This is the first gear on a small brushed motor that drives one wheel of a hobby robot. Distances in mm from the motor's front face.

- Fixed to a 2 mm knurled steel shaft that ends at 9.4. The motor's bearing nose, 6 across, ends at 1.6.
- Drives an acetal crown gear of 32 teeth at 4:1, module 0.5, 20 degrees. Its axis crosses the shaft's line at 13.8, and its teeth lie between 4.9 and 5.9.
- The crown's tooth tips are 1.7 from the shaft's axis and its tooth floor 2.85.
- Another pinion on the crown's axis reaches back to 10.1.
- Up to 2.5 mN m, and up to about 10,800 rpm.
- Greased and enclosed; 10,000 a year.

A 4:1 step onto 32 teeth leaves 8 teeth here, on a pitch circle of only 4 mm with a 2 mm shaft through it. The problem is the plastic left between tooth gaps and bore.

I shift the profile outward by 0.4 of a module. This thickens the teeth at the pitch circle from 0.74 to 0.88 mm and leaves 0.58 mm of wall under the gaps. The tips are cut a little short at radius 2.65 mm, 0.2 mm clear of the crown's floor.

The tooth load is small: 2.5 / 2 = 1.25 N. Moulded nylon carries it, runs quietly at this speed and pairs well with the acetal crown.

The bore is 1.98 mm, and the shaft's knurl bites into it. The pinion is 4.4 mm long, much more than the 1 mm of crown teeth, to give the press fit length. It is placed from 4.2 to 8.6 mm, so the crown teeth run well inside its ends.

The part in CadQuery (millimetres):

```python
"""Motor pinion. z = 0 is its end towards the motor, 4.2 mm from the motor's front face."""

import math
import cadquery as cq

PIN_D = 2
PIN_PRESS = 0.02
MODULE, PRESSURE_ANGLE, BACKLASH = 0.5, 20, 0.1
MOTOR_TEETH = 8
MOTOR_SHIFT = 0.4
MOTOR_PINION_L = 4.4
ADDENDUM, WHEEL_ADDENDUM, TIP_CLEARANCE = 1, 1.1, 0.25  # in modules; WHEEL_ADDENDUM serves the gearbox's other gears, not this pinion


def polar(r, angle):
    return r * math.cos(math.radians(angle)), r * math.sin(math.radians(angle))


def tooth_half_angle(teeth, shift, r):
    """Half the angle, in radians, that an involute tooth takes at radius r."""
    alpha = math.radians(PRESSURE_ANGLE)
    pitch_r = MODULE * teeth / 2
    thickness = MODULE * (math.pi / 2 + 2 * shift * math.tan(alpha)) - BACKLASH / 2
    local = math.acos(min(pitch_r * math.cos(alpha) / r, 1))
    return thickness / (2 * pitch_r) + math.tan(alpha) - alpha - math.tan(local) + local


def gear_outline(teeth, shift):
    """Involute teeth. A wheel (negative shift) has a tooth on +x, and a pinion a gap."""
    pitch_r = MODULE * teeth / 2
    addendum, mate = (WHEEL_ADDENDUM, ADDENDUM) if shift < 0 else (ADDENDUM, WHEEL_ADDENDUM) if teeth > MOTOR_TEETH else (0.9, ADDENDUM)
    root_r, tip_r = pitch_r + MODULE * (shift - mate), pitch_r + MODULE * (shift + addendum)  # a round root lies below root_r
    foot_r = max(root_r, pitch_r * math.cos(math.radians(PRESSURE_ANGLE)))
    step = 360 / teeth
    first = step * (0.5 if shift > 0 else 0)

    def flank(r, side, at):
        return polar(r, at + side * math.degrees(tooth_half_angle(teeth, shift, r)))

    outline = cq.Workplane("XY").moveTo(*flank(root_r, -1, first))
    for k in range(teeth):
        middle = first + step * k
        if foot_r > root_r:
            outline = outline.lineTo(*flank(foot_r, -1, middle))
        outline = (
            outline.threePointArc(flank((foot_r + tip_r) / 2, -1, middle), flank(tip_r, -1, middle))
            .lineTo(*flank(tip_r, 1, middle))
            .threePointArc(flank((foot_r + tip_r) / 2, 1, middle), flank(foot_r, 1, middle))
        )
        if foot_r > root_r:
            outline = outline.lineTo(*flank(root_r, 1, middle))
        outline = outline.threePointArc(
            polar(root_r - MODULE * TIP_CLEARANCE, middle + step / 2), flank(root_r, -1, middle + step)
        )
    return outline.close()


pinion = (
    gear_outline(MOTOR_TEETH, MOTOR_SHIFT)
    .moveTo(0, 0)
    .circle((PIN_D - PIN_PRESS) / 2)
    .extrude(MOTOR_PINION_L)
)

result = pinion
```
